- When a machine leg is let down, a threaded M10 rod ends its travel. This part ties the foot of that rod to the leg.
- It joins a round steel cup, 127 mm outside diameter and 55 mm high, at the leg's lower end.
- The rod stands parallel to the cup's axis, 79.9 mm from it. A lock nut goes on the rod from below.
- A grease nipple points straight out of the cup, 6 mm below its top edge and 22 degrees round from the rod. The grease gun must still reach it.
- The part may not stand above the cup's top edge.
- Load: leg and wheel hang on the rod with 0.7 kN; allow 2 kN for a drop.
- Mud and rain; 6 a year.

The rod's axis is 16.4 mm outside the cup, so this is a short bracket. I cut it from 10 mm S235 plate, 26 mm wide, with a round end about the rod and a hollow end that follows the cup's 63.5 mm radius. The hollow lets it sit against the cup for a weld without packing.

Under 2 kN the root carries 2,000 × 16.4 = 33 N m. A section of 26 × 10 mm has a modulus of 433 mm³, which gives about 76 MPa.

The hole is drilled and tapped M10 through the full 10 mm, so the rod screws in and the nut below locks it. At the cup's surface the 26 mm width leaves about 11 mm to the nipple's axis, enough for a slim gun coupler. The thread is masked before painting.

The model, in OpenSCAD:

```openscad
// Stop lug. About the rod; toward -y it fits the cup's rim.

$fn = 96;

HEAVY_PLATE = 10;
LOCK_D = 10;
CUP_D = 127;
STOP_ROD_AT = [30, 74];
STOP_EYE_W = 26;

module lug() {
    linear_extrude(HEAVY_PLATE)
        difference() {
            union() {
                circle(d = STOP_EYE_W);
                translate([-STOP_EYE_W / 2, -STOP_EYE_W])
                    square(STOP_EYE_W);
            }
            translate([0, -norm(STOP_ROD_AT)])
                circle(d = CUP_D, $fn = 360);
            circle(d = LOCK_D);  // M10
        }
}

lug();
```
